A 15 W chipset on a server board, 34 × 28 mm with its long side across the air flow, needs a heat sink that is greased to it and pressed down by two sprung push pins of 8 N each. With the chip's centre as datum, x across the flow and y along it, the 3 mm pins pass at (-24, 7) and (24, -7); their springs are 5 mm in diameter and stand on the sink. A cable crosses 18 mm above the chip, the air enters the server at up to 35 °C, and the yearly need is 30,000.

Fifteen watts in moving air does not call for copper or thin zipped fins. A sawn length of 6063 aluminium extrusion does the job, with straight fins along the flow. It is anodised black.

Nine fins, 1.4 mm thick at 4.95 mm pitch, stand on a 2.5 mm base. The total height is 17 mm, 1 mm under the cable. Cut 41 mm long, the sink has about 0.012 m² of surface. At an assumed 40 W/m²K it runs 15/(40 × 0.012) = 31 K above the air, which a test has to confirm.

The base is 55 mm wide, while the fins cover only 41 mm. That leaves a 7 mm flange on each side, where the springs stand 1 mm clear of the outer fin. Two 3.3 mm holes, drilled after sawing, let the pins move freely, so that the springs alone set the load.

The part in FreeCAD (millimetres):

```python
"""Chipset sink."""

import FreeCAD as App
import Part
from FreeCAD import Vector

CHIPSET_SINK = 41
CHIPSET_BASE = 2.5
PUSH_PINS = [(-24, 7), (24, -7)]
PUSH_PIN_D = 3

length = 2 * PUSH_PINS[1][0] + 7
base = Part.makeBox(
    length, CHIPSET_SINK, CHIPSET_BASE, Vector(-length / 2, -CHIPSET_SINK / 2, 0)
)
fins = [
    Part.makeBox(1.4, CHIPSET_SINK, 17, Vector((i - 4) * 4.95 - 1.4 / 2, -CHIPSET_SINK / 2, 0))
    for i in range(9)
]
holes = [Part.makeCylinder((PUSH_PIN_D + 0.3) / 2, 10, Vector(x, y, 0)) for x, y in PUSH_PINS]

result = base.multiFuse(fins).cut(holes).removeSplitter()
Part.show(result)
```
